This arm carries the left drive wheel of a floor robot and lets it follow the floor. Coordinates: x outward from the robot's middle, y rearward from the wheel axis, z up from the floor.

- Pivot: 10 mm pin along x at y −110, z 40, through a bushed block that fills x 80.5 to 135.5.
- Gearbox: its face lies at x 136, body inboard; shaft at y 0, z 53. Boss 34 mm across, 6 mm long, pointing outward. Four M5 threads on a 94 mm circle centred 15 mm above the shaft.
- Gearbox and motor fill y ±40, z 28 to 108.
- Bearing housing: outboard, centred on the boss's end, four M4 threads on a 53 mm circle.
- Spring, 22 mm across, and its guide with an M4 thread stand at x 115, y 76, z 22.
- Swing: 5 degrees each way, clear of a level floor.
- Wheel load at x 193: 119 N, at most 320 N on the bump stop.
- 200 a year.

Gearbox, pivot and spring lie in three planes, so I fold one channel from 4 mm S235: no welding, and the pivot is reamed through both cheeks in line.

The outer cheek holds the gearbox inside and the bearing housing outside. At 4 mm it leaves 2 mm of the boss to centre the housing. The housing's screws are countersunk, because the gearbox lies over their heads. The inner cheek is only 44 mm long, at the pivot, as the motor needs the space behind it. The cheeks stand 56 mm apart, 1 mm more than the block.

The web runs under the gearbox at z 18 to 22. With the wheel fully dropped, its tail sinks 200 × sin 5° = 17.4 mm and just clears the floor.

The wheel's overhang twists the arm with 320 × 55 = 17.6 N m. The bump stop, which is the spring's guide, presses down with 320 × 110/186 = 189 N, 23 mm inboard of the cheek's middle, and adds 4.4 N m the same way: 22 N m in all. At the narrow section, (38 + 37) × 4³/3 = 1,600 mm⁴ gives about 55 MPa; S235 yields in shear at about 135 MPa.

The part in CadQuery (millimetres):

```python
"""Left swing arm. A channel in the robot's own coordinates, with its web underneath: the outer cheek carries the drive, both cheeks the pivot, the web the spring."""

import math
import cadquery as cq

WHEEL_D = 106
AXLE_Z, DRIVE_X = WHEEL_D / 2, 136
GEAR_SQUARE = 80
GEAR_OFFSET = 15
GEAR_PCD = 94
GEAR_BOSS = (34, 6)
HOUSING_PCD = 53
HOUSING_SINK = 9.2
SWING_T = 4
SWING_WIDE = 56
SWING_WEB_Z = 18
PIVOT_Y = -110
PIVOT_Z = 40
PIVOT_D = 10
SPRING_X = DRIVE_X - 21
SPRING_Y = 76
SPRING_Z = SWING_WEB_Z + SWING_T
X = cq.Vector(1, 0, 0)
Z = cq.Vector(0, 0, 1)


def flange(point, out, toward, wide, leg, t):
    """A square bend of inner radius t and its leg, on a sheet's edge: point is the edge's middle, on the inner face."""
    section = cq.Workplane(cq.Plane(origin=point, xDir=out, normal=out.cross(toward)))
    s = math.sqrt(0.5)
    bend = (
        section.moveTo(0, -t)
        .threePointArc((2 * t * s, t - 2 * t * s), (2 * t, t))
        .lineTo(t, t)
        .threePointArc((t * s, t - t * s), (0, 0))
        .close()
        .extrude(wide / 2, both=True)
    )
    if leg:
        bend = bend.union(section.center(1.5 * t, t + leg / 2).rect(t, leg).extrude(wide / 2, both=True))
    return bend


def ring_of(d, count=4, start=45):
    return [(d / 2 * math.cos(a := math.radians(start + k * 360 / count)), d / 2 * math.sin(a)) for k in range(count)]


GEAR_SCREWS = [(x, y + GEAR_OFFSET) for x, y in ring_of(GEAR_PCD)]

t, nose, ear, tail = SWING_T, PIVOT_Y - 20, PIVOT_Y + 24, SPRING_Y + 14
low, rim, top, wide, inner = SPRING_Z + t, PIVOT_Z + 16, AXLE_Z + GEAR_OFFSET + GEAR_SQUARE / 2 + 3, GEAR_SQUARE / 2 + 8, DRIVE_X - SWING_WIDE

cheek = (
    cq.Workplane("YZ", origin=(DRIVE_X, 0, 0))
    .polyline([(nose, low), (tail, low), (tail, PIVOT_Z + 6), (wide, PIVOT_Z + 6), (wide, top), (-wide, top), (-wide, rim), (nose, rim)])
    .close()
    .extrude(t)
    .edges("|X")
    .filter(lambda e: e.Center().z > low + 1)
    .fillet(6)
    .faces(">X")
    .workplane(origin=(DRIVE_X, 0, AXLE_Z))
    .hole(GEAR_BOSS[0] + 0.5)
    .faces(">X")
    .workplane(origin=(DRIVE_X, 0, AXLE_Z))
    .pushPoints(GEAR_SCREWS)
    .hole(5.5)
    .faces("<X")
    .workplane(origin=(DRIVE_X, 0, AXLE_Z))
    .pushPoints(ring_of(HOUSING_PCD))
    .cskHole(4.5, HOUSING_SINK, 90)
)

web = (
    cq.Workplane("XY", origin=(0, 0, SWING_WEB_Z))
    .polyline([(inner + t, nose), (DRIVE_X - t, nose), (DRIVE_X - t, tail), (SPRING_X - 16, tail), (SPRING_X - 16, ear + 30), (inner + t, ear + 10)])
    .close()
    .extrude(t)
    .faces("<Z")
    .workplane(origin=(SPRING_X, SPRING_Y, SWING_WEB_Z))
    .cskHole(4.5, HOUSING_SINK, 90)
)

pivot = cq.Workplane("YZ", origin=(inner - t, PIVOT_Y, PIVOT_Z)).circle(PIVOT_D / 2).extrude(SWING_WIDE + 2 * t)

result = (
    web.union(flange((DRIVE_X - t, (nose + tail) / 2, SPRING_Z), X, Z, tail - nose, 0, t))
    .union(cheek)
    .union(flange((inner + t, (nose + ear) / 2, SPRING_Z), -X, Z, ear - nose, rim - low, t))
    .cut(pivot)
)
```
